Right side beam, seen from the front, of a spraying quadcopter's frame; 400 a year. Datum: middle of its outer face, y aft, z up, mm.

Front fork on that face: M8 at (-300, -22.5) and (-310, 22.5); 5 mm dowels at (-305, 0) and (-207, 21); M6 at (-222, 18); 25 mm loom hole at (-264, 9). Rear fork: this pattern turned 180° about the datum.

Cross members, 30 x 63, enter from inside at y ±305. Leg plates below, tapped M6, at ±275 and ±335.

These and all else lie 15 inboard. On top, M4 at -175, -131, -87, 31, 75, 182, 234; M3 at -323.5, -286.5; 6 mm leads at -75, 19. Below, M4 at -169, -145, -39, -17, 45, 69, 182, 234; 5 mm pilot at -28. Hoses pass inward at y 91 through 25 mm.

The tank's side is 37 inboard. At peak thrust the bending at y -275 is 265 N m, plus twist. Washed daily.

The beam must resist bending and twist and also take some thirty fixings, so I choose a closed 6061 box extrusion, 70 x 30 mm and 698 long, sawn, milled and drilled, then anodised.

The flanges are 3 mm thick, which gives an M4 screw four threads without inserts. The outer web is 2 mm and the inner one, which takes no screws, 1.5 mm.

Over the last 136 mm at each end the inner web is cut away, so that the cross member reaches the outer web and the looms can turn in. This is the weakest place. With the holes taken off, about 4,800 mm³ of section modulus remains, so 265 N m gives 55 MPa. Twist adds to that, and a load test must show how much.

The leg screws go down from inside the box. Above each, an 11 mm hole in the top flange lets the screw's 10 mm head and the key through.

The model, in CadQuery:

```python
"""Right rail."""

import math

import cadquery as cq

SIDES = (-1, 1)
CLEAR = {3: 3.4, 4: 4.5, 5: 5.5, 6: 6.6, 8: 9}
RAIL_H, RAIL_W, RAIL_T, RAIL_WEB, RAIL_INNER_WEB, RAIL_OVER, RAIL_OPEN = 70, 30, 3, 2, 1.5, 44, 92
STATION = {-1: -240, 1: 370}
LOOM_HOLE_D, RAIL_KEYHOLE_D, HOSE_HOLE_Y = 25, 11, 156
HINGE_LEAN = 12
FORK_BOLTS, FORK_TAIL_BOLT, FORK_LOOM, FORK_DOWELS = [(0, -23), (0, 23)], (85, 0), (42, 0), [(0, 0), (100, 0)]
DOWEL_SLIP = 5.1
LEG_SCREWS_Y = (-30, 30)
TANK_BACK = 168
TANK_CORNER = [(171, -80), (106, -138)]
TANK_MID_Y = (TANK_CORNER[1][1] + TANK_BACK) / 2
CELLS_Y, CELL_SCREWS_Y, CELL_LEAD_Y, CELL_LEAD_D = (-44, 118), (-22, 22), 34, 6
GUIDE_SCREWS_Y = (-104, -80)
TANK_KEY_Y = -110
TANK_LOCK_Y = sum(CELLS_Y) / 2
TANK_LOCK_SCREWS_Y = (-11, 11)
BATTERY_Y = 273
BATTERY_SCREWS_Y = (-26, 26)
DECK_SCREWS_Y = (-18.5, 18.5)

MID_Y = (STATION[1] + STATION[-1]) / 2
HOOP_HALF = (STATION[1] - STATION[-1]) / 2


def fork_point(s, y, z):
    """A point of the leaning fork at end s, as y and z on the rail; both forks point to the rail's middle."""
    lean = math.radians(HINGE_LEAN)
    return (
        s * (HOOP_HALF - y * math.cos(lean) + z * math.sin(lean)),
        -s * (y * math.sin(lean) + z * math.cos(lean)),
    )


def rail_web_holes():
    """Diameter and points (y, z) of the holes for the forks' screws and dowels, and for the looms."""
    pattern = [(CLEAR[8], FORK_BOLTS), (DOWEL_SLIP, FORK_DOWELS), (CLEAR[6], [FORK_TAIL_BOLT]), (LOOM_HOLE_D, [FORK_LOOM])]
    return [(d, [fork_point(s, y, z) for s in SIDES for y, z in points]) for d, points in pattern]


def rail_flange_holes():
    """Diameter, places along the rail and upper face of the holes in the flanges; those of 3 and 4 are tapped."""
    top, foot, battery = RAIL_H / 2, RAIL_T - RAIL_H / 2, [BATTERY_Y + y for y in BATTERY_SCREWS_Y]
    cells, guides = [c + y for c in CELLS_Y for y in CELL_SCREWS_Y], [*GUIDE_SCREWS_Y] + [2 * TANK_MID_Y - y for y in GUIDE_SCREWS_Y]
    legs, leads = [STATION[s] + y for s in SIDES for y in LEG_SCREWS_Y], [y + s * CELL_LEAD_Y for y, s in zip(CELLS_Y, (1, -1))]
    rows = [(4, cells + battery + [TANK_KEY_Y], top), (3, [STATION[-1] + y for y in DECK_SCREWS_Y], top), (CELL_LEAD_D, leads, top), (RAIL_KEYHOLE_D, legs, top),
            (CLEAR[6], legs, foot), (4, guides + battery + [TANK_LOCK_Y + y for y in TANK_LOCK_SCREWS_Y], foot), (DOWEL_SLIP, [TANK_LOCK_Y], foot)]
    return [(d, [y - MID_Y for y in ys], z) for d, ys, z in rows]


half, inner, clear = HOOP_HALF + RAIL_OVER, -RAIL_W, RAIL_H / 2 - RAIL_T

rail = cq.Workplane("XY", origin=(inner, 0, 0)).box(RAIL_W, 2 * half, RAIL_H, centered=(False, True, True))
rail = rail.cut(
    cq.Workplane("XY", origin=(inner + RAIL_INNER_WEB, 0, 0))
    .box(RAIL_W - RAIL_WEB - RAIL_INNER_WEB, 2 * half, 2 * clear, centered=(False, True, True))
)

# behind each fork the inner web is cut away, for the cross member and the looms
opening = RAIL_OPEN + RAIL_OVER
for s, near in ((-1, ">Y"), (1, "<Y")):
    rail = rail.cut(
        cq.Workplane("XY", origin=(inner, s * (half - opening / 2), 0))
        .box(RAIL_W / 2, opening, 2 * clear, centered=(False, True, True))
        .edges(f"|X and {near}")
        .fillet(8.2)
    )

rail = rail.cut(
    cq.Workplane("YZ", origin=(inner, HOSE_HOLE_Y - MID_Y, 0)).circle(LOOM_HOLE_D / 2).extrude(RAIL_W / 2)
)

for d, points in rail_web_holes():
    rail = rail.cut(cq.Workplane("YZ").pushPoints(points).circle(d / 2).extrude(-RAIL_WEB))

for d, ys, z in rail_flange_holes():
    rail = rail.cut(
        cq.Workplane("XY", origin=(inner / 2, 0, z))
        .pushPoints([(0, y) for y in ys])
        .circle(d / 2)
        .extrude(-RAIL_T)
    )

result = rail
```
